A robot vacuum is driven by two wheels on one axle, in a turret that swivels endlessly. This part is the turret's upper body. Datum: swivel axis, z up from the machine's underside; mm.

- It swivels on a 3.0 spindle, up to 100 rpm, in a well 57 across. The well's flat roof at z 15 has an 8.2 hole in the middle and rests on this part with 4.3 N. Swivel friction should stay under 3 mN·m.
- A bevel gear 16.7 across is fixed on the spindle below you, its back at z 6.25. It must keep you from dropping.
- The 2.5 axle runs along y at z −1. The wheel hubs start 12.4 from the swivel axis, and an axle pinion reaches 8.5 on one side.
- A cap, made to follow your outline, closes the axle from below. Its two 2.2 tapping screws come up at x ±14.5 and reach z 3.8.
- Greased, dusty; 100,000 a year.

The weight should come down from the roof without loading the spindle. I therefore raise a ring round the spindle hub, 10.4 mm inside and 13.4 mm outside, which clears the 8.2 mm hole. Greased, at a friction of 0.1, it costs 4.3 × 6 × 0.1 = 2.6 mN·m. The hub inside stops 0.45 mm lower, so only the ring touches.

The body is an ABS moulding, 39 × 23 mm, with walls of about 1.5 mm. Its top plate's underside lies at z 6.4, 0.15 mm above the gear's back, so the gear holds it up.

The mould parts at the axle's centre, z −1. The core can then form the upper halves of both axle bearings without slides. Pads lengthen them to 2.8 mm, from 9.3 to 12.1 mm off the axis, between pinion and wheel hubs. Two 5 mm bosses take the cap's screws, each with a rib to the end wall.

CAD program (FreeCAD, mm):

```python
"""Turret carrier."""

import math
import FreeCAD as App
import Part
from FreeCAD import Vector

CLEARANCE = 14  # floor to sole
WALL = 2
THIN = 1.6  # wall of the inner mouldings
DRAFT, PIN_DRAFT = 0.7, 0.6
THIN_R = THIN / 2
RIB_R = WALL / 4
LOOSE = 0.14  # steel shafts in greased moulded bores, on the diameter
SMALL = 2.2
WELL_DEPTH = 15
DRIVE_D = 26
AXLE_Z = DRIVE_D / 2 - CLEARANCE
AXLE_D = 2.5
AXLE_BEARING = (9.3, 12.1)
CARRIER_L, CARRIER_W, CARRIER_TOP = 39, 23, 8
CAP_SCREW_X = 14.5
SPINDLE_D = 3
SLOPE, PIN_SLOPE = (math.tan(math.radians(angle)) for angle in (DRAFT, PIN_DRAFT))

ORIGIN, Y_AXIS, Z_AXIS = Vector(0, 0, 0), Vector(0, 1, 0), Vector(0, 0, 1)


def outline(*corners):
    """A face in the XZ plane through (r, z) or (r, z, corner radius)."""
    points = [Vector(c[0], 0, c[1]) for c in corners]
    ends, arcs = [], []
    for i, (point, corner) in enumerate(zip(points, corners)):
        if len(corner) < 3:
            ends.append((point, point))
            arcs.append(None)
            continue
        radius = corner[2]
        before = (points[i - 1] - point).normalize()
        after = (points[(i + 1) % len(points)] - point).normalize()
        half = before.getAngle(after) / 2
        reach = radius / math.tan(half)
        start, end = point + before * reach, point + after * reach
        middle = point + (before + after).normalize() * (radius / math.sin(half) - radius)
        ends.append((start, end))
        arcs.append(Part.Arc(start, middle, end).toShape())
    edges = []
    for i, arc in enumerate(arcs):
        edges.append(Part.LineSegment(ends[i - 1][1], ends[i][0]).toShape())
        if arc:
            edges.append(arc)
    return Part.Face(Part.Wire(edges))


def turned(*corners):
    """The revolve about z of an outline in (r, z)."""
    return outline(*corners).revolve(ORIGIN, Z_AXIS, 360)


def oblong(x, y, *corners):
    """An outline in (r, z) carried round the rectangle with corners at (+-x, +-y), and filled."""
    face = outline(*corners)
    quarter = face.revolve(ORIGIN, Z_AXIS, 90)
    end = face.translated(Vector(x, -y, 0)).extrude(Vector(0, 2 * y, 0))
    side = face.rotated(ORIGIN, Z_AXIS, 90).translated(Vector(-x, y, 0)).extrude(Vector(2 * x, 0, 0))
    parts = [end, side, end.rotated(ORIGIN, Z_AXIS, 180), side.rotated(ORIGIN, Z_AXIS, 180)]
    for angle, cx, cy in [(0, x, y), (90, -x, y), (180, -x, -y), (270, x, -y)]:
        parts.append(quarter.rotated(ORIGIN, Z_AXIS, angle).translated(Vector(cx, cy, 0)))
    bottom, top = corners[0][1], corners[-1][1]
    core = Part.makeBox(2 * x, 2 * y, top - bottom, Vector(-x, -y, bottom))
    return core.multiFuse(parts).removeSplitter()


def drawn(x1, x2, y1, y2, start, end):
    """A block over x1 to x2 and y1 to y2 at height start, narrowing by the draft down to end."""
    inset = SLOPE * (start - end)
    block = Part.makeWedge(x1 + inset, end, -y2 + inset, -y2, x1,
                           x2 - inset, start, -y1 - inset, -y1, x2)
    return block.rotated(ORIGIN, Vector(1, 0, 0), 90)


def radius_at(z, a, b):
    """The radius at height z of the line through a and b in (r, z)."""
    return a[0] + (b[0] - a[0]) * (z - a[1]) / (b[1] - a[1])


def post(d, root, tip, floor, radius, lead=0.3):
    """A drafted boss, d across at its chamfered tip, with a fillet round its foot at the floor."""
    sign = math.copysign(1, tip - root)
    way, level = lead * sign, floor - 0.02 * sign
    base = level - 0.5 * sign  # sunk in the floor
    foot = radius_at(level, (d / 2 + SLOPE * abs(tip - root), root), (d / 2, tip - way))
    return turned((0, base), (foot + 2 * radius, base), (foot + 2 * radius, level), (foot, level, radius),
                  (d / 2, tip - way), (d / 2 - lead, tip), (0, tip))


def thrust_ring(root, tip, floor, radius):
    """The ring on the carrier's top, with fillets round its foot."""
    level = floor - 0.02
    base = level - 0.5  # sunk in the floor
    inner = radius_at(level, (5.05, root), (5.2, tip))
    outer = radius_at(level, (6.85, root), (6.7, tip))
    return turned((inner - 2 * radius, base), (outer + 2 * radius, base), (outer + 2 * radius, level),
                  (outer, level, radius), (6.7, tip), (5.2, tip),
                  (inner, level, radius), (inner - 2 * radius, level))


def bearing(d, mouth, end, lead=0.3):
    """A drafted hole with a lead-in, d across at its far end."""
    way, r = math.copysign(lead, end - mouth), d / 2 + PIN_SLOPE * abs(end - mouth)
    return turned((0, mouth), (r + lead, mouth), (r, mouth + way), (d / 2, end), (0, end))


def pilot(screw, mouth, end):
    """The hole for a tapping screw, 0.8 d across where its thread bites."""
    return bearing(0.8 * screw - 2 * PIN_SLOPE * (abs(end - mouth) - 3), mouth, end)


def axle_bearings():
    return Part.makeCylinder((AXLE_D + LOOSE) / 2, 2 * CARRIER_W, Vector(0, -CARRIER_W, AXLE_Z), Y_AXIS)


def bearing_pads(end):
    """Pads outside and inside both walls, from the parting toward z = end, which lengthen the axle's greased bearings."""
    inner, outer = AXLE_BEARING
    disc = Part.makeCylinder(2.7, outer - CARRIER_W / 2 + 1, Vector(0, CARRIER_W / 2 - 1, AXLE_Z), Y_AXIS)
    disc = disc.common(Part.makeBox(10, 2 * CARRIER_W, end - AXLE_Z, Vector(-5, -CARRIER_W, AXLE_Z)))
    root = SLOPE * abs(end - AXLE_Z)
    block = drawn(-2.2, 2.2, inner - root, CARRIER_W / 2 - 0.6, end, AXLE_Z)
    return [disc, block, disc.rotated(ORIGIN, Z_AXIS, 180), block.rotated(ORIGIN, Z_AXIS, 180)]


under = CARRIER_TOP - THIN
corner_r = CARRIER_W / 2 - 0.5
corner_x, corner_y = CARRIER_L / 2 - corner_r, CARRIER_W / 2 - corner_r
outside = oblong(corner_x, corner_y, (0, AXLE_Z), (corner_r, AXLE_Z),
                 (corner_r - SLOPE * (CARRIER_TOP - AXLE_Z), CARRIER_TOP, 1.2), (0, CARRIER_TOP))
inside = oblong(corner_x, corner_y, (0, AXLE_Z), (corner_r - 1.5, AXLE_Z),
                (corner_r - 1.5 - SLOPE * (under - AXLE_Z), under, THIN_R), (0, under))
carrier = outside.cut(inside)

# Hub and thrust ring, which bears on the well's roof
hub = post(SPINDLE_D + 3.4, under, WELL_DEPTH - 0.5, CARRIER_TOP, THIN_R)
ring = thrust_ring(under, WELL_DEPTH - 0.05, CARRIER_TOP, THIN_R)
carrier = carrier.fuse(hub).fuse(ring).removeSplitter()
carrier = carrier.cut(bearing(SPINDLE_D + LOOSE, under, WELL_DEPTH - 0.5))

# Cap screw bosses, each with a rib to the end wall
spot = Vector(CAP_SCREW_X, 0, 0)
boss = post(5, under + 0.5, AXLE_Z, under, RIB_R).translated(spot)
rib = drawn(1.7, 4.3, -0.7, 0.7, under + 0.5, AXLE_Z + 1.2).translated(spot)
hole = pilot(SMALL, AXLE_Z, under).translated(spot)
for angle in (0, 180):
    carrier = carrier.fuse(boss.rotated(ORIGIN, Z_AXIS, angle))
    carrier = carrier.fuse(rib.rotated(ORIGIN, Z_AXIS, angle)).removeSplitter()
    carrier = carrier.cut(hole.rotated(ORIGIN, Z_AXIS, angle))

for pad in bearing_pads(under + 0.5):
    carrier = carrier.fuse(pad)
carrier = carrier.removeSplitter().cut(axle_bearings())

result = carrier.removeSplitter()
Part.show(result)
```
